If a wheel of a bench grinder bursts, this part stops the pieces: 1.3 kg, 200 mm across, 3,000 rpm. It closes the rim between two sheet sides, 40.5 mm apart, whose flats end at 111.5 mm radius, and is carried by the inner one. Three 5 mm bolts cross between the sides at 106 mm radius. Angles count from the front upward; the rim may be open from 27° below to 60° above. Over the opening sits a sliding spark deflector, on a plane 36 mm in front of the 76.5° radius and parallel to it, held by an M5 screw 114 mm along. Near the lower edge, the 14.2 mm head of the work rest's bolt slides past, centred 33 mm below the axis. The inner side runs on forward there as an arm for the rest; 109 mm in front of the axis, the arm's flat ends 46 mm below it, where the round of its lower rim begins. The part also steadies the side that carries the rest, loaded with 100 N. Make 100,000 a year.

Pieces of a burst wheel fly outward, so this is the heaviest sheet of the guard: 2 mm S355. It is stamped as a flat strip, its ends are folded, and it is rolled through 271.5° to an inside radius of 109.5 mm. That clears a new wheel by 9.5 mm and the cover bolts by 1 mm, and the outside just reaches the end of the sides' flats.

The upper end folds out into a tab for the deflector. Two millimetres hold too little M5 thread, so a collar is drawn 1.5 mm out of the back of the tab, for 3.5 mm in all. The lower end turns outward by 75° into a short lip, which stiffens the free edge. The lip's top lies about 43 mm below the axis, and the bolt head reaches down to 40.1 mm, so the rest slides past freely.

The model, in FreeCAD:

```python
"""Guard band.

Z is the wheel's axis, with z = 0 midway between the sides. X runs along the 76.5° radius,
so an angle about the axis is 76.5° less here than when counted from the front.
"""

import FreeCAD as App
import Part
from FreeCAD import Vector
from math import cos, radians, sin, tan

GUARD_W = 43.5
GUARD_R = 116
RIM_ROUND = 4.5
GUARD_T = 1.5
COVER_T = 1.5
BAND_T = 2
BAND_W, BAND_R = GUARD_W - GUARD_T - COVER_T, GUARD_R - RIM_ROUND - BAND_T
BAND_START, BAND_TAIL, BAND_LIP, BAND_TAB, BAND_BEND = -15, 5.5, 5.5, 121, 0.8 * BAND_T
BAND_SWEEP, BAND_LIP_ANGLE = 271.5, 75  # the lip lies below the path of the rest bolt's head and above the arm's lower rim
COLLAR_H = 1.5  # the tab that carries the deflector has a drawn collar, tapped M5
DEFLECTOR_OFFSET = 36
DEFLECTOR_SCREW = 114


def tan_deg(angle):
    return tan(radians(angle))


def polar(radius, angle):
    return radius * cos(radians(angle)), radius * sin(radians(angle))


def bent(start, heading, path, thickness):
    """Section of bent sheet. Its middle line runs through flats (a length) and bends (angle, inside radius)."""
    x, y = start
    dx, dy = polar(thickness / 2, heading + 90)
    left, right = [Vector(x + dx, y + dy, 0)], [Vector(x - dx, y - dy, 0)]
    for leg in path:
        if isinstance(leg, tuple):
            turn = leg[0] / 2
            step = 2 * (leg[1] + thickness / 2) * sin(radians(abs(turn) / 2))
        else:
            turn, step = 0, leg / 2
        # each leg gives its midpoint and its end
        for _ in range(2):
            dx, dy = polar(step, heading + turn / 2)
            x, y, heading = x + dx, y + dy, heading + turn
            dx, dy = polar(thickness / 2, heading + 90)
            left.append(Vector(x + dx, y + dy, 0))
            right.append(Vector(x - dx, y - dy, 0))

    # out along the left side, back along the right side
    edges = []
    last = right[0]
    for side, legs in ((left, path), (right[::-1], path[::-1])):
        edges.append(Part.LineSegment(last, side[0]).toShape())
        last = side[0]
        for leg, middle, end in zip(legs, side[1::2], side[2::2]):
            if isinstance(leg, tuple):
                edges.append(Part.Arc(last, middle, end).toShape())
            else:
                edges.append(Part.LineSegment(last, end).toShape())
            last = end
    return Part.Face(Part.Wire(edges))


BAND_ROLL_X, BAND_ROLL_Y = polar(BAND_R + BAND_T / 2, BAND_START)
TAB_Y = BAND_T / 2 - DEFLECTOR_OFFSET
BAND_LEAD = (BAND_ROLL_Y - TAB_Y) / cos(radians(BAND_START))
TAB_SETBACK = (BAND_BEND + BAND_T / 2) * tan_deg((90 - BAND_START) / 2)
TAB_L = BAND_TAB - BAND_ROLL_X - BAND_LEAD * sin(radians(BAND_START)) - TAB_SETBACK
BAND_PATH = [TAB_L, (BAND_START - 90, BAND_BEND), BAND_LEAD - TAB_SETBACK, (BAND_SWEEP, BAND_R), BAND_TAIL, (-BAND_LIP_ANGLE, BAND_BEND), BAND_LIP]

section = bent((BAND_TAB, TAB_Y), 180, BAND_PATH, BAND_T)
band = section.translated(Vector(0, 0, -BAND_W / 2)).extrude(Vector(0, 0, BAND_W))

screw = Vector(DEFLECTOR_SCREW, -DEFLECTOR_OFFSET, 0)
collar = Part.makeCylinder((5 + BAND_T) / 2, BAND_T + COLLAR_H, screw, Vector(0, 1, 0))
bore = Part.makeCylinder(5 / 2, BAND_T + COLLAR_H, screw, Vector(0, 1, 0))
band = band.fuse(collar).cut(bore).removeSplitter()

result = band
Part.show(result)
```
